Six small holders are needed to carry a dark blue hose along the clear arm of a demonstration robot. They should hardly be seen.

The hose is soft silicone, 5 mm outside with a 1.5 mm wall. It is pressed in by hand and must come out again without tools. It carries nothing, so the only load is its own spring in the bends.

Datum: the face of the arm, a plate 5 mm thick. Each holder stands in a seat engraved in that face, 11.3 long across the hose, 2.3 wide and 0.3 deep. The hose's axis runs 4.2 above the face.

One of the six stands inside the gripper's round mouth, 21 mm across, whose centre lies in the plate's middle plane. All six are to be the same, so that one sets the room for the rest.

To disappear on a clear arm the clip is clear too: extruded acrylic, 2 mm thick, laser-cut as a flat profile and stood on edge. Such sheet measures 1.8 to 2.2, which the 2.3 seat accepts. The flat foot, 11 long, is cemented in. Laser-cut edges hold stress and would craze under the cement, so the clips are annealed first, two hours at 70 to 80 °C, and left to cool slowly.

The bore is 5.1 and sits 4.5 above the foot, which gives the required 4.2 above the arm's face. Its mouth is 4.2 wide. The soft hose squeezes by 0.8 to pass, so the stiff acrylic needn't bend. Horn tips of R0.8 lead it in without cutting it.

The outer corners have R4.5, and the clip ends up about 7.2 high. Its furthest point is then 9.9 mm from the centre of the gripper's mouth, inside the 10.5 available. That leaves only about 1 mm in front of its horns, too little to press the hose in from there. In this one clip the hose is pushed endwise through the bore, and it is pulled out the same way.

CAD program (CadQuery, mm):

```python
"""Hose clip, lying flat: y = 0 is its foot, 0.3 below the arm's face, and z runs along the hose."""

import cadquery as cq

HOSE_D = 5  # silicone hose 5 x 2, whose thick wall stays round in the bends at wrist and elbow
CLIP_W, CLIP_H, CLIP_T, CLIP_R, CLIP_TIP_R = 11, 7.7, 2, 4.5, 0.8
CLIP_BORE, CLIP_MOUTH, CLIP_AXIS = HOSE_D + 0.1, 4.2, 4.5

bore = cq.Workplane("XY").center(0, CLIP_AXIS).circle(CLIP_BORE / 2).extrude(CLIP_T, both=True)
mouth = (
    cq.Workplane("XY")
    .box(CLIP_MOUTH, CLIP_H, 2 * CLIP_T, centered=(True, False, True))
    .translate((0, CLIP_AXIS, 0))
)

clip = (
    cq.Workplane("XY")
    .box(CLIP_W, CLIP_H, CLIP_T, centered=(True, False, True))
    .edges("|Z and >Y")
    .fillet(CLIP_R)
    .cut(bore.union(mouth))
    .edges("|Z")
    .filter(lambda e: abs(abs(e.Center().x) - CLIP_MOUTH / 2) < 1e-3)
    .fillet(CLIP_TIP_R)  # round horns lead the hose in
)

result = clip
```
